- Seals a flat connector panel against the front of a sheet-steel junction box; jets of water and dust must stay out at 0 to 55 °C.
- Panel: 310 × 284 mm, corners of 6 mm radius.
- Box opening behind it: 284 × 232 mm, corners of 10 mm radius, on the same centre.
- Four M5 screws at 250 × 258 mm. Each passes a spacer ring, 9 mm outside and 2 mm high, which sets the gap between panel and box.
- The panel comes off for service and goes back on.
- Yearly need: 1,000.

The spacers fix the gap at 2 mm, so the free choice is how thick the seal starts. Closed-cell foam of 3 mm is squeezed by a third. It fills small waves in painted sheet, needs little screw force, and does not soak up water as open cells would.

The outline follows the panel and the window follows the box opening, so no foam hangs into the way of the cables. That leaves strips 13 mm wide at the sides and 26 mm at top and bottom.

The four holes are 9.2 mm, a loose fit on the 9 mm spacers, so the foam is not trapped under them. Each hole keeps 8.4 mm of foam on either side, and the seal runs unbroken round the screw. It cannot stop water that creeps in under a screw's head: that way leads through the spacer and an open nut into the box. The gasket alone therefore does not keep jets out, and the panel's designer is asked for a bonded sealing washer M5, 5.7 × 9 × 1 mm, under each of the four heads. It shuts that way where the water would enter, and changes neither the gap nor the gasket. The screws, 16 mm long, still reach right through their nuts: washer, panel, spacer, sheet and nut take 1 + 5 + 2 + 3 + 2 = 13 mm. A steel-rule die cuts outline, window and holes in one stroke.

The part in FreeCAD (millimetres):

```python
"""Panel gasket."""

import FreeCAD as App
import Part
from FreeCAD import Vector

PANEL = (310, 284)
PANEL_WINDOW = (284, 232)
PANEL_PITCH = (250, 258)
PANEL_SPACER = (5.3, 9, 2)
GASKET_T = 3


def grid(w, h):
    return [(-w / 2, -h / 2), (w / 2, -h / 2), (w / 2, h / 2), (-w / 2, h / 2)]


def rounded_plate(w, h, r):
    plate = Part.makeBox(w, h, GASKET_T, Vector(-w / 2, -h / 2, 0))
    corners = [e for e in plate.Edges if e.BoundBox.ZLength > GASKET_T / 2]
    return plate.makeFillet(r, corners)


PANEL_GASKET_HOLE = PANEL_SPACER[1] + 0.2

gasket = rounded_plate(*PANEL, 6)
gasket = gasket.cut(rounded_plate(*PANEL_WINDOW, 10))
for x, y in grid(*PANEL_PITCH):
    gasket = gasket.cut(Part.makeCylinder(PANEL_GASKET_HOLE / 2, GASKET_T, Vector(x, y, 0)))

result = gasket
Part.show(result)
```
